A coreless motor drives the gear train of a small servo through this part. Heights are in mm above the deck that the motor hangs from.
- Motor shaft: 0.8 in diameter, ending at 0.6, with a flat 0.3 from its centre over the last 0.7.
- The shaft comes up through a 2.21 hole in the deck; the motor's bush ends in that hole at −0.6.
- Driven wheel: 31 teeth, module 0.15, 20 degrees, profile shift −0.38, tips 4.86. Its axis is 2.95 away and its teeth lie at 1.28 to 1.98. The reduction is 31:8.
- The cover's ceiling is at 3.75.
- Speed is up to 40,000 rpm, in both directions; stall torque is 0.38 N mm.
- It must stay on without glue.
- 300,000 are needed a year.

Eight teeth of module 0.15 leave a root diameter of only 0.98 mm. Bored for a 0.8 mm shaft, they would have a wall of 0.09 mm. The shaft therefore ends in a plain hub, 2.0 mm in diameter and 1.5 high, and the teeth above it are solid.

The hub starts 0.5 mm below the deck, inside the hole, with about 0.1 mm of room all round. It ends at 1.0, which is 0.28 under the wheel. The teeth run on to 2.15, so they cover the wheel's whole face.

The bore is 1.1 mm deep and 0.015 tight, with a D shape at its inner end, so both press and flat carry the torque. A profile shift of 0.55 thickens the roots of so few teeth.

Acetal is injection moulded to this size without later cutting. The mould parts on top of the hub, and the gate sits on the closed end.

CAD program (CadQuery, mm):

```python
"""Motor pinion. z = 0 is the hub's open end, 0.5 mm below the deck."""

import math
import cadquery as cq


class Mesh:
    def __init__(self, module, pinion, wheel, centres, shift, pinion_d, wheel_d):
        self.module, self.pinion, self.wheel = module, pinion, wheel
        self.centres, self.shift = centres, shift
        self.pinion_d, self.wheel_d = pinion_d, wheel_d


LEAD_IN = 0.15
MESH_1 = Mesh(0.15, 8, 31, 2.95, 0.55, 1.62, 4.86)  # motor to gear 1
PRESSURE = math.radians(20)
BACKLASH = 0.02  # of each mesh
TIP_ROOM, ROOT_BLEND = 0.2, 0.3  # in modules
HUB_PRESS = 0.015
SEAT_PLAY = 0.05
PINION_H = 2.65
PINION_HUB_D, PINION_HUB_H, PINION_BORE_L = 2.0, 1.5, 1.1  # the shaft ends in the hub, under solid teeth
MOTOR_SHAFT_D = 0.8
MOTOR_SHAFT_FLAT = 0.3
MOTOR_KEY_L = 0.7


def polar(r, degrees):
    return r * math.cos(math.radians(degrees)), r * math.sin(math.radians(degrees))


def involute(angle):
    return math.tan(angle) - angle


def toothed(module, teeth, shift, tip_d, root_d):
    """Outline of an involute spur gear with blended roots and a tooth on +x."""
    base_r, tip_r, root_r = module * teeth / 2 * math.cos(PRESSURE), tip_d / 2, root_d / 2
    blend = ROOT_BLEND * module
    foot_r = max(base_r, root_r + blend)
    waist_r = (2 * foot_r + tip_r) / 3

    def half(r):
        thick = (math.pi / 2 + 2 * shift * math.tan(PRESSURE) - BACKLASH / 2 / module) / teeth
        return math.degrees(thick + involute(PRESSURE) - involute(math.acos(min(base_r / r, 1))))

    step = 360 / teeth
    toe = min(half(foot_r) + math.degrees(blend / root_r), 0.47 * step)
    outline = cq.Sketch()
    for at in (k * step for k in range(teeth)):
        for side in (-1, 1):
            foot = at + side * half(foot_r)
            outline.arc(*[cq.Vector(*polar(r, at + side * half(r))) for r in (foot_r, waist_r, tip_r)])
            outline.edge(
                cq.Edge.makeTangentArc(
                    cq.Vector(*polar(foot_r, foot)),
                    cq.Vector(*polar(-1, foot)),
                    cq.Vector(*polar(root_r, at + side * toe)),
                )
            )
        outline.segment(cq.Vector(*polar(tip_r, at - half(tip_r))), cq.Vector(*polar(tip_r, at + half(tip_r))))
        outline.segment(cq.Vector(*polar(root_r, at + toe)), cq.Vector(*polar(root_r, at + step - toe)))
    return outline.assemble()


def root_under(mesh, tip_d):
    """Root diameter of the gear that meshes with these tips."""
    return 2 * mesh.centres - tip_d - 2 * TIP_ROOM * mesh.module


def pinion_outline(mesh):
    return toothed(mesh.module, mesh.pinion, mesh.shift, mesh.pinion_d, root_under(mesh, mesh.wheel_d))


def eased_bore(d, depth, lead_in=LEAD_IN):
    """Cutter for a bore with a lead-in, from its mouth at z = 0 up to its floor."""
    return (
        cq.Workplane("XZ")
        .polyline([(0, 0), (d / 2 + lead_in, 0), (d / 2, lead_in), (d / 2, depth), (0, depth)])
        .close()
        .revolve(360, (0, 0, 0), (0, 1, 0))
    )


def keyed_bore(shaft_d, flat, depth, key_l, lead_in):
    """Cutter for a hub's seat on a shaft with a flat toward -x: tight all round, and keyed over key_l, less some room for the flat's step."""
    x, start = HUB_PRESS / 2 - flat, depth - key_l + SEAT_PLAY
    key = (
        cq.Workplane("XZ")
        .polyline([(-shaft_d / 2, start), (x, start + shaft_d / 2 - flat), (x, depth), (-shaft_d / 2, depth)])
        .close()
        .extrude(shaft_d, both=True)
    )
    return eased_bore(shaft_d - HUB_PRESS, depth, lead_in).cut(key)


teeth = cq.Workplane("XY").placeSketch(pinion_outline(MESH_1)).extrude(PINION_H)
pinion = (
    cq.Workplane("XY")
    .circle(PINION_HUB_D / 2)
    .extrude(PINION_HUB_H)
    .union(teeth)
    .cut(keyed_bore(MOTOR_SHAFT_D, MOTOR_SHAFT_FLAT, PINION_BORE_L, MOTOR_KEY_L, LEAD_IN / 2))
)

result = pinion
```
